Floor seal of a suction pool cleaner, 50,000 a year.

- It spreads the pump's suction over the floor, so that the cleaner is held down with 10 to 20 N but never sticks.
- About 83 L/min must enter under its rim, bringing sand and leaves.
- It turns freely on a neck of 52 mm radius, in a groove between 18 and 24 mm above the floor. The lower side of the groove is a soft pad, 128 mm across; the upper side is a plate 118 mm across.
- The customer fits it by hand over the pad.
- It rides over 15 mm stones, joints and curved floors.
- It travels flat in a carton 460 mm wide.
- Chlorine, sun and abrasion.

Hold-down comes from area and rim gap. At 205 mm radius with the rim 4 mm up, the inlet is at least 2π × 205 × 4 = 5150 mm². I estimate 80 Pa beneath it: over 0.132 m² that is 10.6 N, plus more near the foot.

Twenty-four runners keep the gap open. They are ramped at both ends to ride over joints. Only they keep the seal from sticking. Between two of them the rim spans 53 mm; taken as a built-in strip 2.2 mm thick, of TPU at 20 MPa, it sags about 0.1 mm at 80 Pa, so the gap stays open. The three 9 mm holes are too small to limit the suction if the rim is pressed flat: at 150 Pa, which gives 20 N, their 191 mm² passes under 4 L/min of the 83. If something shuts the rim all round, the cleaner sticks until the pump is stopped.

TPU stands abrasion and stretches: the 105 mm bore has to grow 22% to pass the 128 mm pad. The hub is 5 mm high in the 6 mm groove.

The web thins from 3 mm to 2.2 mm at the edge. On top, 120 radial ribs stiffen it from 135 mm radius outward but leave the rim free to follow the floor round its edge. It is injection moulded, ribs in one half and runners in the other, with three gates on the hub so that the melt runs evenly outward.

The model, in build123d:

```python
"""Pleated seal."""

import math
from functools import cache
from build123d import *

WALL = 2.5
LEAD_IN = 0.5
FLANGE_UNDER = 26
COVER_WALL = 2
NECK_R = 52
COVER_UNDER = FLANGE_UNDER - COVER_WALL
PAD_R = 64
TREAD_HEIGHT = 15.5
PAD_TOP = TREAD_HEIGHT + WALL
SEAL_R, SEAL_SMOOTH_R, SEAL_WEB_R, SEAL_THICK, SEAL_EDGE_THICK = 205, 135, 201, 3, 2.2
SEAL_UNDER_SMOOTH, SEAL_UNDER_RIM = 11.5, 4
SEAL_DROOP = (SEAL_UNDER_SMOOTH - SEAL_UNDER_RIM) / (SEAL_R - SEAL_SMOOTH_R)
SEAL_PLAY, SEAL_HUB_WIDTH = 0.5, 3.5
SEAL_BORE_R, SEAL_UNDER_HUB, SEAL_HUB_TOP = NECK_R + SEAL_PLAY, PAD_TOP + SEAL_PLAY, COVER_UNDER - SEAL_PLAY
RUNNERS, RUNNER_SOLE, RUNNER_RAMP, RUNNER_WIDTH, RUNNER_LEAN = 24, (152, 192), 14, 2, 2
PLEATS, PLEAT_ROOT, PLEAT_LEAN, PLEAT_MID_Z, PLEAT_TIP_Z = 120, 4.6, 7, 14.5, 17.5
BLEED_HOLES = 3
BLEED_D = 9
BLEED_R = 90.5


def tan(angle):
    return math.tan(math.radians(angle))


def outline(points, plane=Plane.XZ):
    with BuildSketch(plane) as sketch:
        with BuildLine():
            Polyline(points, close=True)
        make_face()
    return sketch.sketch


def turned(points, plane=Plane.XZ):
    """A solid of revolution through (radius, height)."""
    with BuildPart() as solid:
        revolve(outline(points, plane), Axis(plane.origin, plane.y_dir))
    return solid.part


def runner():
    """Ramped at both ends, to ride over stones and joints in the floor."""
    (inner, outer), top = RUNNER_SOLE, SEAL_UNDER_SMOOTH + 1
    root = RUNNER_WIDTH / 2 + top * tan(RUNNER_LEAN)
    with BuildPart() as rib:
        extrude(outline([(inner - RUNNER_RAMP, top), (inner, 0), (outer, 0), (outer + RUNNER_RAMP, top)]), root + 1, both=True)
        extrude(outline([(-RUNNER_WIDTH / 2, 0), (RUNNER_WIDTH / 2, 0), (root, top), (-root, top)], Plane.YZ), 2 * SEAL_R, dir=(1, 0, 0),
                mode=Mode.INTERSECT)
    return rib.part


def pleat():
    start, base = SEAL_SMOOTH_R - 1, SEAL_UNDER_RIM - 1
    with BuildPart() as rib:
        with BuildSketch(Plane.XZ):
            with BuildLine():
                Polyline((start, SEAL_UNDER_SMOOTH + SEAL_THICK - 0.1), (start, base), (SEAL_R, base), (SEAL_R - 0.25, PLEAT_TIP_Z))
                ThreePointArc((SEAL_R - 0.25, PLEAT_TIP_Z), ((start + SEAL_R) / 2, PLEAT_MID_Z + 0.8),
                              (start, SEAL_UNDER_SMOOTH + SEAL_THICK - 0.1))
            make_face()
        extrude(amount=PLEAT_ROOT, both=True)
        crest = PLEAT_ROOT / 2 - (PLEAT_TIP_Z - base) * tan(PLEAT_LEAN)
        extrude(outline([(-PLEAT_ROOT / 2, base), (PLEAT_ROOT / 2, base), (crest, PLEAT_TIP_Z), (-crest, PLEAT_TIP_Z)], Plane.YZ),
                SEAL_R + 1, dir=(1, 0, 0), mode=Mode.INTERSECT)
    return rib.part


@cache
def below_seal():
    """The seal's bore and all that lies under it: flat over the pad, then drooping to the rim between the runners."""
    edge = SEAL_UNDER_RIM - SEAL_DROOP
    with BuildPart() as below:
        add(turned([(0, -30), (2 * SEAL_R, -30), (2 * SEAL_R, edge), (SEAL_R + 1, edge), (SEAL_SMOOTH_R, SEAL_UNDER_SMOOTH),
                    (PAD_R + 1, SEAL_UNDER_HUB), (SEAL_BORE_R + LEAD_IN, SEAL_UNDER_HUB), (SEAL_BORE_R + 0.1, SEAL_UNDER_HUB + LEAD_IN),
                    (SEAL_BORE_R, SEAL_HUB_TOP), (0, SEAL_HUB_TOP)]))
        with PolarLocations(0, RUNNERS, 180 / PLEATS):
            add(runner(), mode=Mode.SUBTRACT)
    return below.part


@cache
def seal_top():
    """Hub, web and pleats, solid down past the underside."""
    hub, web_top = SEAL_BORE_R + SEAL_HUB_WIDTH, SEAL_UNDER_HUB + SEAL_THICK
    edge_top = SEAL_UNDER_RIM + (SEAL_R - SEAL_WEB_R) * SEAL_DROOP + SEAL_EDGE_THICK
    with BuildPart() as seal:
        add(turned([(SEAL_BORE_R - 1, -2), (SEAL_WEB_R + 0.3, -2), (SEAL_WEB_R, edge_top), (SEAL_SMOOTH_R, SEAL_UNDER_SMOOTH + SEAL_THICK),
                    (PAD_R + 1, web_top), (hub + 3, web_top), (hub, SEAL_HUB_TOP), (SEAL_BORE_R - 1, SEAL_HUB_TOP)]))
        with PolarLocations(0, PLEATS, 180 / PLEATS):
            add(pleat())
        with PolarLocations(BLEED_R, BLEED_HOLES):
            Cylinder(BLEED_D / 2, 2 * SEAL_HUB_TOP, mode=Mode.SUBTRACT)
    return seal.part


with BuildPart() as seal:
    add(seal_top())
    add(below_seal(), mode=Mode.SUBTRACT)

result = seal.part
```
